This gasket seals a controller's front flange to a cabinet door. Heights are from the door's front face, plan sizes from the centre of the door opening.

- The opening is 160 x 220 mm with corners up to R5.
- The flange carries a rib for the gasket, on a centreline of 164.6 x 224.6 mm with R8 corners. The rib is 1.4 mm thick and its tip is 2.5 mm above the door. Cross ribs start at 4.5 mm.
- The flange's inner wall measures 170 x 235 mm at the door. Its rim touches the door when closed.
- Four clamps give 400 N in all. Most of that must reach the rim, so the gasket may take 60 N at most.

Front protection is IP54, from -20 to 60 °C, with years in the closed state. The gasket must stay on the flange when the module is taken out. One per module, 10,000 a year.

Sixty newtons over a 765 mm loop is under 0.1 N per millimetre. A solid strip cannot be squeezed that softly, so the seal is a lip that bends.

The lip is 3 mm high, about 0.9 mm thick and leans outward at 35°. It hangs 1.5 mm past the door plane. When the rim closes, the door lays it over by 25% of the gasket's 6 mm height. I expect about 30 N for the whole loop, to be tested.

Above the lip is a channel 1.1 mm wide and 2 mm deep. It grips the 1.4 mm rib with 0.3 mm interference, so the gasket stays on without glue. The body is 3.4 mm wide and ends just at the cross ribs.

I compression mould it as a closed loop in EPDM, 60 Shore A, which ages well. A loop has no joint to leak. The mould parts at the channel's mouth, so flash stays off the lip.

CAD program (CadQuery, mm):

```python
"""Door gasket. z = 0 is the root of the lip, 1.5 mm above the door's front face; +z points away from the door."""

import cadquery as cq

RIB = 1.4
GASKET = (164.6, 224.6)
GASKET_R = 8
GASKET_W = 3.4
GASKET_H = 3
GASKET_FLOOR = 1
GASKET_GRIP = 0.3
LIP_W, LIP_H, LIP_LEAN = 1.1, 3, 35


def grown(size, by):
    return size[0] + 2 * by, size[1] + 2 * by


def outline(across):
    return cq.Sketch().rect(*grown(GASKET, across)).vertices().fillet(GASKET_R + across)


def gasket_band(width, height, z=0):
    plane = cq.Workplane("XY", origin=(0, 0, z))
    inner = plane.placeSketch(outline(-width / 2)).extrude(height)
    return plane.placeSketch(outline(width / 2)).extrude(height).cut(inner)


def gasket_groove():
    return gasket_band(RIB - GASKET_GRIP, GASKET_H - GASKET_FLOOR, GASKET_FLOOR)


def flared(across):
    return cq.Workplane("XY").placeSketch(outline(across)).extrude(-LIP_H, taper=-LIP_LEAN)


lip = flared(LIP_W - GASKET_W / 2).cut(flared(-GASKET_W / 2))

result = gasket_band(GASKET_W, GASKET_H).union(lip).cut(gasket_groove())
```
